At the end of each drone arm, something must turn a round tube into a level seat for the motor's plate.

- Arm tube: 35 mm outside, ending 17 mm short of the rotor's upright axis. A 3 mm hole in its underside, 8 mm from the end, fixes the angle.
- Motor plate: its underside lies 35 mm above the tube's axis. It has two M4 holes, 25 mm inboard of the rotor axis and 15 mm to either side.
- Loads: 90 N of lift on the rotor axis and 2.8 N m of motor torque.
- Heat from the motor should pass into the tube.
- Our adhesives need a gap of 0.05 to 0.2 mm.
- Every gram counts at the arm's tip. Make 1,800 a year.

Metal gives the heat a path and lets the plate bolt down hard, so the block is milled from 6061-T6 and tumbled.

It is 16 mm long, centred on the two screws, and ends flush with the tube. The 35.25 mm bore leaves a 0.125 mm bond gap, and its inboard mouth is chamfered. A 3 mm hole underneath takes a pin that sets the rotor upright.

Two legs rise to the plate. Between them an arch 22 mm wide and 15 mm deep takes out about 14 g, and leaves 2.4 mm over the bore. Each leg is 8.5 mm wide with an M4 thread 8.5 mm deep.

Lift tries to tip the plate about the block's inboard edge, 8 mm behind the screws: 90 N x 33 / 8 = 371 N, or 186 N a screw, which M4 in that depth of aluminium holds easily.

The model, in CadQuery:

```python
"""Motor block. Bonded and pinned on the arm tube's end, which lies along x; the motor plate is screwed on its two legs.
The origin is on the tube's axis at the block's middle, 25 mm inboard of the rotor's axis; +x points outboard."""

import math
import cadquery as cq

LEAD = 0.5  # lead-in chamfers
PIN_D = 3
SLEEVE_BORE = 35.25
POD_TOP = 40
MOUNT_L = 16
MOUNT_W = 39
MOUNT_SCREW_Y = 15
MOUNT_ARCH = (22, 20)
PLATE_T = 5
PLATE_Z = POD_TOP - PLATE_T


def tan(degrees):
    return math.tan(math.radians(degrees))


MOUNT_TAP, MOUNT_DRILL = 8.5, 10.5


def tapped_hole(diameter, core, thread, depth):
    """A blind tapped hole down from z = 0, with the drill's point."""
    return (
        cq.Workplane("XZ")
        .polyline([(0, 0), (0, -depth - core / 2 / tan(70)), (core / 2, -depth), (core / 2, -thread), (diameter / 2, -thread), (diameter / 2, 0)])
        .close()
        .revolve(360, (0, 0), (0, 1))
    )


block = (
    cq.Workplane("YZ")
    .moveTo(-MOUNT_W / 2, PLATE_Z)
    .lineTo(-MOUNT_W / 2, 0)
    .threePointArc((0, -MOUNT_W / 2), (MOUNT_W / 2, 0))
    .lineTo(MOUNT_W / 2, PLATE_Z)
    .close()
    .moveTo(0, 0)
    .circle(SLEEVE_BORE / 2)
    .extrude(MOUNT_L / 2, both=True)
)
block = block.faces("<X").edges("%CIRCLE").edges(cq.selectors.RadiusNthSelector(0)).chamfer(LEAD)

arch = (
    cq.Workplane("XY", origin=(0, 0, PLATE_Z))
    .box(MOUNT_L, MOUNT_ARCH[0], 2 * (PLATE_Z - MOUNT_ARCH[1]))
    .edges("|X")
    .fillet(5)
)
block = block.cut(arch)

block = block.cut(cq.Workplane("XY").circle(PIN_D / 2).extrude(-MOUNT_W))

screw_hole = tapped_hole(4, 3.3, MOUNT_TAP, MOUNT_DRILL)
for y in (-MOUNT_SCREW_Y, MOUNT_SCREW_Y):
    block = block.cut(screw_hole.translate((0, y, PLATE_Z)))

result = block
```
